Three of these hold a lathe chuck against its spindle flange, and stay in the chuck when it is lifted off. Distances are in mm from the chuck's rear face.

- Chuck: M10 × 1.5 hole, opened to 11 across for the first 1.8, then threaded to 17 deep.
- Spindle: DIN 55027 size 4. The flange's holes clear a 19.5 mm collar, and the standard lets the part stand 39 out.
- Collar nut: M10, 12 high, its clamping face 19 or more from the chuck.
- Tightening the nut pulls with 30 kN and twists the part with about 31 Nm.
- It must go in to a definite depth and be tightened with the lathe's 17 mm spanner.
- Cutting fluid and chips.
- Production: 9,000 a year.

Pull and twist together set the steel. On M10's 58 mm² the pull gives 517 MPa and the twist about 250 MPa in shear, together some 670 MPa. That is over the 640 MPa yield of class 8.8, so I use 23MnB4 tempered to class 10.9, with 940 MPa.

A collar 19.5 mm across and 5 mm high stops the stud on the chuck's face and still fits the flange's hole. Two flats, 17 mm apart, take the spanner. The inner end is 14 mm long, so it stays clear of the end of the thread in the hole.

The outer end stands 39 mm out, and its last 22 mm are threaded. The thread starts 17 mm from the chuck, before the nut's nearest position.

Collar and shank are cold headed, the flats trimmed and both threads rolled. Blackening gives light protection under an oil film.

The part in FreeCAD (millimetres):

```python
"""Stud."""

import FreeCAD as App
import Part
from FreeCAD import Vector

CHAMFER, BREAK = 1, 0.5
STUD_D = 10
STUD_IN = 14
STUD_OUT = 39
COLLAR_D = 19.5
COLLAR_H = 5
FLATS = 17

collar = Part.makeCylinder(COLLAR_D / 2, COLLAR_H)
collar = collar.makeChamfer(BREAK, [e for e in collar.Edges if isinstance(e.Curve, Part.Circle)])
collar = collar.common(
    Part.makeBox(FLATS, STUD_OUT, STUD_OUT, Vector(-FLATS / 2, -STUD_OUT / 2, -STUD_OUT / 2))
)  # spanner flats

stud = Part.makeCylinder(STUD_D / 2, STUD_IN + STUD_OUT, Vector(0, 0, -STUD_IN))
ends = [e for e in stud.Edges if isinstance(e.Curve, Part.Circle)]
stud = stud.makeChamfer(CHAMFER, ends)

result = collar.fuse(stud).removeSplitter()
Part.show(result)
```
